Six ball-end strings need an anchor at the tail of a metal guitar body. Measure from the corner where the top's face and the tail wall would meet, y toward the neck. The strings, 10.8 mm apart and 0.33 to 1.42 mm thick, run to a bridge edge at y = 173.5, 14 to 15 mm above the face, and pull 830 N in all. Their balls are 4 mm across and 3 mm long, and must go in without tools. The body's edge has a 3 mm radius and the tail is flat for 22 mm either side of centre. A 3.5 mm screw enters the tail 20 mm below the face. A thin domed cover begins at y = 40 and rises to 4.1 mm at y = 117; the anchor may rest on it only through a 40 x 8 mm felt, 1.5 mm thick. The part is in full view, so it must be bright. Volume is 1,500 a year.

I let the pull seat the part: a hook wraps the tail's edge with a 3 mm inside bend and reaches 30 mm down, where the screw only keeps it in place. The narrow arm takes 830 / (24 × 2.5) = 14 MPa of tension. The strings' line runs up to about 4 mm off the arm's middle, which adds bending, so a raised rib stiffens it.

The arm rises 2.5° and fans out to 66 mm. Across the fan runs a hollow ridge, 5.5 mm high. Each ball drops through a 5.3 mm keyhole into the hollow and pulls against the front wall, which slopes at 60° so that it can be pressed. Slots of 2 mm, and 2.4 mm for the two thickest strings, leave room for the twist behind the ball. The balls clear the cover by only 1.1 mm, the price of a low ridge.

It is 2.5 mm brass C260: laser blank, one press stroke, pierced, slots milled, chromed.

The model, in FreeCAD:

```python
"""Tailpiece."""

from math import copysign, radians, sin, sqrt, tan

import FreeCAD as App
import Part
from FreeCAD import Vector

TAIL_T, TAIL_RISE, HOOK_R, HOOK_L = 2.5, 2.5, 3, 30  # its hook lies on the tail
TAIL_HALF = [(14, -5), (12, 30, 200), (12, 58, 22), (33, 72, 6), (33, 94, 8), (26, 108, 6)]
TAIL_NOSE = (0, 112, 120)
RIDGE_H, STEP_H, WALL_R, WALL_SLOPE = 5.5, 0.4, 90.5, 60  # the strings' balls lie in the hollow ridge and pull against its front wall
TAIL_STEPS = [(65, -1), (75, RIDGE_H, 6), (WALL_R - (RIDGE_H - STEP_H) / tan(radians(WALL_SLOPE)), RIDGE_H, 4.5), (WALL_R, STEP_H, 2),
              (97, STEP_H, 6), (101, -0.5)]  # radius from the tail, height
TAIL_RIB = [(4, 10, 5.5), (12, 13, 8.2), (26, 10.5, 8.5), (42, 10, 8.5), (60, 16, 8.5), (78, 27, 8.5)]  # y, half axes of its section
RIB_SINK = 6
KEYHOLE_R, KEYHOLE_D, KEY_SLOT_L, KEY_FLOOR = 80, 5.3, 14, 0.5  # a slot runs from each hole through the wall; its floor carries the string
KEY_SLOTS = [2.4, 2.4, 2, 2, 2, 2]  # their widths take the twist behind each ball
BUTTON_Z = -20
SADDLE_PITCH = 10.8
CLEAR = {2.2: 2.4, 3: 3.2, 3.5: 4}
STRINGS = [i - 2.5 for i in range(6)]  # in pitches from the middle
KEYHOLES = [(k * SADDLE_PITCH, sqrt(KEYHOLE_R**2 - (k * SADDLE_PITCH) ** 2)) for k in STRINGS]
TAIL = App.Placement(Vector(0, 0, TAIL_T), App.Rotation(Vector(1, 0, 0), TAIL_RISE))  # the tailpiece's upper face
X, Y, Z = Vector(1, 0, 0), Vector(0, 1, 0), Vector(0, 0, 1)


def both_sides(half, *middle):
    return [*half, *middle, *[(-x, *rest) for x, *rest in reversed(half)]]


def outline(right, up, corners):
    """A face within a closed line through the corners (x, y, radius); the first one stays sharp."""
    points = [right * corner[0] + up * corner[1] for corner in corners]
    edges = []
    last = points[0]
    for before, point, after, corner in zip(points, points[1:], points[2:] + points[:1], corners[1:]):
        if len(corner) < 3:
            edges.append(Part.LineSegment(last, point).toShape())
            last = point
            continue
        radius = corner[2]
        back = (before - point).normalize()
        on = (after - point).normalize()
        half_angle = back.getAngle(on) / 2
        reach = radius / tan(half_angle)
        start, end = point + back * reach, point + on * reach
        middle = point + (back + on).normalize() * (radius / sin(half_angle) - radius)
        edges.append(Part.LineSegment(last, start).toShape())
        edges.append(Part.Arc(start, middle, end).toShape())
        last = end
    edges.append(Part.LineSegment(last, points[0]).toShape())
    return Part.Face(Part.Wire(edges))


def sunk(corners, depth):
    """The corners of a line that runs at that depth under the given one."""
    down = [(Vector(*b[:2]) - Vector(*a[:2])).normalize().cross(Z) for a, b in zip(corners, corners[1:])]
    for corner, before, after in zip(corners, down[:1] + down, down + down[-1:]):
        point = Vector(*corner[:2]) + (before + after) * (depth / (1 + before.dot(after)))
        yield (point.x, point.y, *[r + copysign(depth, before.cross(after).z) for r in corner[2:]])


def tail_form(under):
    """What lies below the tailpiece's upper face (under = 0) or its lower face (under = TAIL_T)."""
    face, length = TAIL_T - under, TAIL_NOSE[1] + 15
    steps = list(sunk(TAIL_STEPS, under))
    sections = []
    for y, wide, high in TAIL_RIB:
        center = Vector(0, y, -RIB_SINK)
        ellipse = Part.Ellipse(center + X * (wide - under), center + Z * (high - under), center)
        sections.append(Part.Wire([ellipse.toShape()]))
    rib = Part.makeLoft(sections, True, False, False, 8)
    ridges = (
        outline(X, Z, [*steps, (steps[-1][0], -5), (steps[0][0], -5)])
        .revolve(Vector(0, 0, 0), Z, 180)
        .fuse(rib)
        .common(Part.makeBox(90, length, 40, Vector(-45, 0, -20)))
    )
    ridges.Placement = TAIL
    slope = tan(radians(TAIL_RISE))
    return (
        outline(Y, Z, [(-face, -HOOK_L), (-face, face - face * slope, HOOK_R + face), (length, face + length * slope), (length, -HOOK_L)])
        .translated(X * -45)
        .extrude(X * 90)
        .fuse(ridges)
    )


tail = tail_form(0).cut(tail_form(TAIL_T))
tail = tail.common(
    outline(X, Y, both_sides(TAIL_HALF, TAIL_NOSE))
    .translated(Z * -(HOOK_L + 1))
    .extrude(Z * (2 * (HOOK_L + 1)))
)
for (x, y), width in zip(KEYHOLES, KEY_SLOTS):
    hole = Part.makeCylinder(KEYHOLE_D / 2, 2 * (HOOK_L + 1), Vector(x, y, -HOOK_L - 1))
    hole = hole.rotated(Vector(x, y, 0), Z, 90)  # its seam falls into the slot
    slot = Part.makeBox(width, KEY_SLOT_L, RIDGE_H, Vector(x - width / 2, y, KEY_FLOOR))
    slot.Placement = TAIL
    tail = tail.cut(hole).cut(slot)
tail = tail.cut(Part.makeCylinder(CLEAR[3.5] / 2, 10, Vector(0, -5, BUTTON_Z), Y))

result = tail.removeSplitter()
Part.show(result)
```
